- Fixes a small gearmotor to the end of a worm's bearing block and keeps the end bearing's shim ring in place.
- Datum: worm axis on the block's end face. The face runs from x = -19 to 11 and y = -10 to 12.
- In it is a 16 mm bearing bore at the origin. A 12 × 16 mm shim ring lies level with the face. M3 threads, 6 mm deep, are at (-15, -5) and (-15, 7).
- Motor: 25 mm across, pilot 7 mm in diameter and 2.5 mm long, M3 threads 5 mm deep at (0, ±8.5).
- Its shaft is 15 mm long and must pass a set screw in the worm, 9 mm inside the block.
- Torque: about 0.5 N·m at stall. Dry air.
- The worm's end thrust comes through the shim ring: about 100 N when holding, 330 N at the drive's peak.
- Two a year.

With 15 mm of shaft and a set screw 9 mm deep, the plate has to be thin. At 3 mm it still takes the motor's whole 2.5 mm pilot and lets the shaft reach 12 mm into the block.

The motor's screws sit over the shim ring, so their holes are countersunk on the block's side. The heads lie flush and the plate presses flat on the ring. The centre hole is 7.1 mm: it centres the pilot and leaves the ring fully covered.

The motor goes on first; two M3 screws through 3.4 mm holes at x = -15 then hold the plate to the block. At 30 × 26 mm the plate matches the block's width and backs the motor's full height.

Stall torque puts only about 30 N on the motor screws. The worm's thrust decides: 330 N on the ring, 15 mm from the plate's own screws, bends the 19.2 × 3 mm section left at their holes to about 170 MPa. 6061-T6 yields at 240 MPa, so it holds. The plate also pries on its edge, 4 mm beyond those screws, and pulls up to 0.9 kN on one of them; an M3 screw in A4-70 yields at 2.2 kN. It is laser-cut, then the pilot hole and countersinks are made in a jig.

CAD program (FreeCAD, mm):

```python
"""Roll motor plate."""

import FreeCAD as App
import Part
from FreeCAD import Vector

SLIP = 0.1
PLATE_T = 3
BLOCK_LOW = -10
BLOCK_TOP = 12
BLOCK_NOSE = 11
BLOCK_FOOT = 19
ROLL_PLATE_SCREWS = [(-15, -5), (-15, 7)]
SMALL_MOTOR_PILOT = 7
SMALL_MOTOR_SCREWS = [(0, -8.5), (0, 8.5)]
CLEAR = {3: 3.4, 4: 4.5, 5: 5.5, 6: 6.6}
CENTRE = [(0, 0)]


def drilled(piece, spots, d, depth, mouth=0):
    for x, y in spots:
        piece = piece.cut(Part.makeCylinder(d / 2, depth, Vector(x, y, 0)))
        if mouth:
            piece = piece.cut(Part.makeCone(mouth / 2, d / 2, (mouth - d) / 2, Vector(x, y, 0)))
    return piece


def block(thickness, margin=0):
    low = BLOCK_LOW - margin * 3 / 4
    body = Part.makeBox(BLOCK_NOSE + BLOCK_FOOT, BLOCK_TOP - BLOCK_LOW + margin, thickness, Vector(-BLOCK_FOOT, low, 0))
    corners = [e for e in body.Edges if abs(e.CenterOfMass.z - thickness / 2) < 1e-6 and abs(e.Length - thickness) < 1e-6]
    return body.makeFillet(1, corners)


piece = block(PLATE_T, 4)
piece = drilled(piece, CENTRE, SMALL_MOTOR_PILOT + SLIP, PLATE_T)
piece = drilled(piece, SMALL_MOTOR_SCREWS, CLEAR[3], PLATE_T, mouth=6.9)
piece = drilled(piece, ROLL_PLATE_SCREWS, CLEAR[3], PLATE_T)

result = piece.removeSplitter()
Part.show(result)
```
